The stiff half of an exoskeleton's thigh cuff. It reaches from the frame on the outside of the leg round the front of the thigh.

- Frame: a flat seat, 23 mm wide at the top and 34 mm at the bottom, with two M5 threads 26 mm apart, one above the other. This screw line is the datum.
- Thigh: with its padded lining it is 144 mm across. The inner thigh must stay free, as the legs pass each other.
- A padded strap closes the cuff. It is clamped to the inside at both ends by 10 × 50 mm bars, each with two M3 screws 28 mm apart. The first bar lies 11 mm behind the screw line.
- Load: 780 N fore and aft, through the thigh's centre.
- One shape should serve left and right legs.

Volume: 200 a year.

This is a strip bent round a thigh, so I cut it from 6 mm 7075-T6 sheet and roll it. It is then drilled, tapped and anodised.

The strip is 44 mm wide. The load acts 75 mm from its middle line: 780 × 75 = 58.5 N·m. At the two screw holes 33 mm of width is left, with a section modulus of 198 mm³, so the stress is 295 MPa. 7075-T6 yields near 500 MPa.

A straight run of 32 mm lies on the seat. Then come 125° at 72 mm inner radius and a last straight of 14 mm for the second clamp bar. The bend stops there, so no metal stands between the thighs. The inner radius is twelve times the thickness, which is gentle for this alloy.

The M3 threads go through the full 6 mm. The strip is symmetrical about its length, so it fits either leg.

The model, in CadQuery:

```python
"""Thigh brace. x runs forward from the strip's back end, 16 mm behind the screw line; y runs along that line, from the strip's middle; z runs from the seat toward the thigh."""

import math
import cadquery as cq

CLEAR = {3: 3.4, 4: 4.5, 5: 5.5, 6: 6.6}


def polar(radius, degrees, centre=(0, 0)):
    return centre[0] + radius * math.cos(math.radians(degrees)), centre[1] + radius * math.sin(math.radians(degrees))


BRACE_SCREWS = (-13, 13)
THIGH_R = 72
BATTEN_WIDTH, BATTEN_SCREW, BATTEN_PITCH = 10, 3, 28
THICKNESS, WIDTH, END_RADIUS = 6, 44, 8
ROOT, ROLL, TIP = 32, 125, 14  # straight length, degrees of bend, straight length

# side profile, in x and z
centre = (ROOT, THIGH_R + THICKNESS)
outer_r = THIGH_R + THICKNESS
outer_end = polar(outer_r, ROLL - 90, centre)
inner_end = polar(THIGH_R, ROLL - 90, centre)

brace = (
    cq.Workplane("XZ")
    .moveTo(0, 0)
    .lineTo(ROOT, 0)
    .threePointArc(polar(outer_r, ROLL / 2 - 90, centre), outer_end)
    .lineTo(*polar(TIP, ROLL, outer_end))
    .lineTo(*polar(TIP, ROLL, inner_end))
    .lineTo(*inner_end)
    .threePointArc(polar(THIGH_R, ROLL / 2 - 90, centre), (ROOT, THICKNESS))
    .lineTo(0, THICKNESS)
    .close()
    .extrude(WIDTH / 2, both=True)
    .faces("<X or >Z")
    .edges("not |Y")
    .fillet(END_RADIUS)
)

# at the brace's root and tip
batten_spots = [(0, -BATTEN_PITCH / 2), (0, BATTEN_PITCH / 2)]
root_seat = cq.Plane(origin=(BATTEN_WIDTH / 2, 0, THICKNESS))
tip_x, tip_z = polar(TIP / 2, ROLL, inner_end)
ahead_x, ahead_z = polar(1, ROLL)
tip_seat = cq.Plane(origin=(tip_x, 0, tip_z), xDir=(ahead_x, 0, ahead_z), normal=(-ahead_z, 0, ahead_x))

result = (
    brace
    .copyWorkplane(cq.Workplane("XY", origin=(16, 0, THICKNESS)))
    .pushPoints([(0, y) for y in BRACE_SCREWS])
    .hole(CLEAR[5], THICKNESS)
    .copyWorkplane(cq.Workplane(root_seat))
    .pushPoints(batten_spots)
    .hole(BATTEN_SCREW, THICKNESS)
    .copyWorkplane(cq.Workplane(tip_seat))
    .pushPoints(batten_spots)
    .hole(BATTEN_SCREW, THICKNESS)
)
```
